Job: the mouth of a robot vacuum for hard floors. It leads air and crumbs from the floor into the throat above, over a strip at least 50 mm wide. Crumbs of 3 mm must pass under it. It will be dragged over cables and mat edges and must neither break nor stop the robot.

Datum: ground level, z up. In plan, all the outlines follow one figure: a straight rear edge 52.6 mm long, with a front edge that bows 2.8 mm forward. The base's opening lies 3.8 mm outside this figure, through a floor from z 10 to z 11.8. The throat comes down on top to z 12.8; its rim covers the band from 2.6 to 4.5 mm outside the figure. A screw boss starts 10.5 mm behind the rear edge.

The part goes in from above. Suction is about 300 Pa. Quantity: 100,000 a year.

Something that gets dragged over cables should give way, so the mouth is moulded in TPE. It hangs through the opening with 0.1 mm of play and ends 4 mm above the ground, which lets 3 mm crumbs under it.

A flange 1.2 mm thick lies on the base's floor. The throat leaves it only 1.0 mm, so it is squeezed by 0.2 mm. That both holds the nozzle and seals it, with no screw or glue of its own. The flange reaches 6.2 mm outside the figure, well short of the boss.

The slot lies 2.4 mm outside the figure, which makes it 57 mm long and up to 7.6 mm wide. It is slightly narrower than the throat's passage, so rising dirt meets no ledge. The wall is 1.3 mm, thin enough to bend. Wall and slot taper by 0.6° for the mould.

The model, in CadQuery:

```python
"""Nozzle."""

import cadquery as cq

UNDERSIDE = 10
WALL = 1.8  # the base's floor
CORE_DRAFT = 0.6  # the nozzle's wall and slot
FLOOR = UNDERSIDE + WALL
SLOT_Y, SLOT_CHORD, SLOT_RISE = 2.5, 52.6, 2.8
SLOT_R, NOZZLE_R, NOZZLE_LIP = 2.4, 3.7, 4
FLANGE_R = 6.2
FLANGE_T = 1.2


def slot_outline(r, z):
    """The suction slot: straight behind, bowed in front, with round ends."""
    return (
        cq.Workplane("XY", origin=(0, 0, z))
        .moveTo(-SLOT_CHORD / 2, SLOT_Y)
        .threePointArc((0, SLOT_Y + SLOT_RISE), (SLOT_CHORD / 2, SLOT_Y))
        .close()
        .offset2D(r)
    )


flange_top = FLOOR + FLANGE_T

nozzle = slot_outline(NOZZLE_R, FLOOR).extrude(NOZZLE_LIP - FLOOR, taper=CORE_DRAFT)
flange = slot_outline(FLANGE_R, FLOOR).extrude(FLANGE_T)
slot = slot_outline(SLOT_R, flange_top).extrude(NOZZLE_LIP - flange_top, taper=CORE_DRAFT)

result = nozzle.union(flange).cut(slot)
```
